- A bought reducer in a robot's wrist is driven by a toothed belt. This cover keeps the reducer's grease off the belt.
- Heights are from the outer face of the reducer's case.
- Case: 183 mm outside, 130 mm bore. It lies in a 185 mm recess. The output carrier turns 5 mm below the face.
- A 140 × 3 mm O-ring lies in a groove in the case's outer face, 139 to 147 mm across. The cover must press it flat all round.
- The case has fourteen 9 mm holes on a 167 mm circle, at 22.5° steps. The two at 22.5° either side of the belt's direction are missing.
- Input shaft: 30 mm, up to 3,000 rpm. Its pulley starts at 11 mm, the belt at 13 mm. The belt's strands run up to 36 mm from the axis.
- The reducer's peak torque is 1,500 N m; the screws that hold it also pass through the cover.
- It must let grease in and old grease out, through M10 × 1 fittings, 13 mm across flats.
- 500 a year.

There are only 11 mm between case and pulley, so the cover is a thin disc, turned from C45 and blackened. Steel suits it because the heads of the reducer's own screws bear on its 7 mm flange.

A 4 mm spigot centres it in the 130 mm bore and stops 1 mm above the carrier. A boss 62 mm across rises to 10 mm, which leaves 1 mm to the pulley. It gives a 30 × 47 × 7 mm lip seal its full width.

The fourteen holes repeat the case's pattern. A screw head in either missing place would stand 15 mm high, in the belt's way. Two M10 × 1 ports stand 48 mm from the axis, square to the belt's run, so their fittings clear the belt by about 4 mm. A 116 mm recess behind them leads the grease to the reducer.

The part in CadQuery (millimetres):

```python
"""Input cover. The outer face of the reducer's case is at z = 60; +z is toward the pulley, +x along the belt."""

import math
import cadquery as cq

LEAD = 0.8
BORE_LEAD = 0.5
CLEARANCE = {8: 9}
CARRIER_D = 130


def spigot(d):
    return d - round(0.01 * math.sqrt(d), 2)


def polar(r, degrees):
    return r * math.cos(math.radians(degrees)), r * math.sin(math.radians(degrees))


SPIGOT_R, FLANGE_R, BOSS_R = spigot(CARRIER_D) / 2, 183 / 2, 62 / 2
RECESS_R, LIP_R, SEAT_R = 116 / 2, 40 / 2, 47 / 2

outside = [
    (SPIGOT_R - LEAD, 56),
    (SPIGOT_R, 56 + LEAD),
    (SPIGOT_R, 60),
    (FLANGE_R - LEAD, 60),
    (FLANGE_R, 60 + LEAD),
    (FLANGE_R, 67 - LEAD),
    (FLANGE_R - LEAD, 67),
    (BOSS_R, 67),
    (BOSS_R, 70 - LEAD),
    (BOSS_R - LEAD, 70),
]
inside = [
    (RECESS_R + BORE_LEAD, 56),
    (RECESS_R, 56 + BORE_LEAD),
    (RECESS_R, 61),
    (LIP_R + BORE_LEAD, 61),
    (LIP_R, 61 + BORE_LEAD),
    (LIP_R, 63 - BORE_LEAD),
    (LIP_R + BORE_LEAD, 63),
    (SEAT_R, 63),
    (SEAT_R, 70 - BORE_LEAD),
    (SEAT_R + BORE_LEAD, 70),
]

case_bolts = [polar(167 / 2, 22.5 * k) for k in (0, *range(2, 15))]  # none where the belt passes
grease_ports = [polar(96 / 2, a) for a in (90, 270)]

# keeps the bend reducer's grease from its belt
result = (
    cq.Workplane("XZ")
    .polyline(outside + inside[::-1])
    .close()
    .revolve(360, (0, 0, 0), (0, 1, 0))
    .faces(">Z")
    .workplane(origin=(0, 0, 0))
    .pushPoints(case_bolts)
    .hole(CLEARANCE[8])
    .pushPoints(grease_ports)
    .hole(10)
)
```
